- Front support of a small two-wheeled toy that steers by swinging its nose, at up to about 80 mm/s sideways.
- Its axis lies 3.5 mm above the paper, across the toy.
- It turns freely on a steel pin of 1 mm, which itself lies loose in holes of 1.1 mm.
- Two plastic cheeks guide it, 3.8 mm apart at their narrowest.
- Load: about 0.05 N in normal running; up to 50 N for a moment if a child leans over the front.
- It must roll forward easily, slide sideways without gripping, and leave no mark on paper.
- Dust and lint are present, and nobody will oil it.
- 200,000 a year.

Sliding sideways matters as much as rolling, so a soft tyre is out. Acetal is hard, slippery and runs dry on a steel pin; it is injection-moulded.

The axis height fixes the diameter at 7 mm. The rim is crowned: it falls 0.8 mm in radius toward each side, so no corner digs into the paper when the nose swings. At 3.5 mm wide, the roller has 0.3 mm of side play between the cheeks. The 1.2 mm bore leaves 0.2 mm on the pin, since 0.05 N would not turn a tight fit. Both ends of the bore are bevelled by 0.3 mm.

The sides run against the cheeks, where a raised gate mark would rub. A round pocket in one side, 1.6 mm across and 0.6 mm deep, keeps the mark below the surface.

The part in FreeCAD (millimetres):

```python
"""Roller. Hard and crowned, so that it slides sideways in a turn.

Drawn with its axis upright on z and the middle of its width on z = 0; in the toy the axis lies across.
"""

import math

import FreeCAD as App
import Part
from FreeCAD import Vector

LEAD_IN = 0.3
GATE_POCKET, GATE_ROOM = 1.6, 0.6  # width and depth of the room for a gate's vestige
ROLLER_D = 7
ROLLER_W = 3.5
CROWN = 0.8
ROLLER_GATE_X = 1.8  # the gate is sunk below the side that runs on the cheek
PIN_D = 1

r, w, bore = ROLLER_D / 2, ROLLER_W / 2, PIN_D / 2 + 0.1
crown = Part.Arc(Vector(r - CROWN, 0, -w), Vector(r, 0, 0), Vector(r - CROWN, 0, w)).toShape()
sides = Part.makePolygon([
    Vector(r - CROWN, 0, w),
    Vector(bore + LEAD_IN, 0, w),
    Vector(bore, 0, w - LEAD_IN),
    Vector(bore, 0, LEAD_IN - w),
    Vector(bore + LEAD_IN, 0, -w),
    Vector(r - CROWN, 0, -w),
])
profile = Part.Face(Part.Wire([crown] + sides.Edges))
roller = profile.revolve(Vector(0, 0, 0), Vector(0, 0, 1), 360)

# pocket for the gate
pocket = Part.makeCone(
    GATE_POCKET / 2,
    GATE_POCKET / 2 - GATE_ROOM * math.tan(math.radians(10)),
    GATE_ROOM,
    Vector(ROLLER_GATE_X, 0, ROLLER_W / 2),
    Vector(0, 0, -1),
)
roller = roller.cut(pocket)

result = roller
Part.show(result)
```
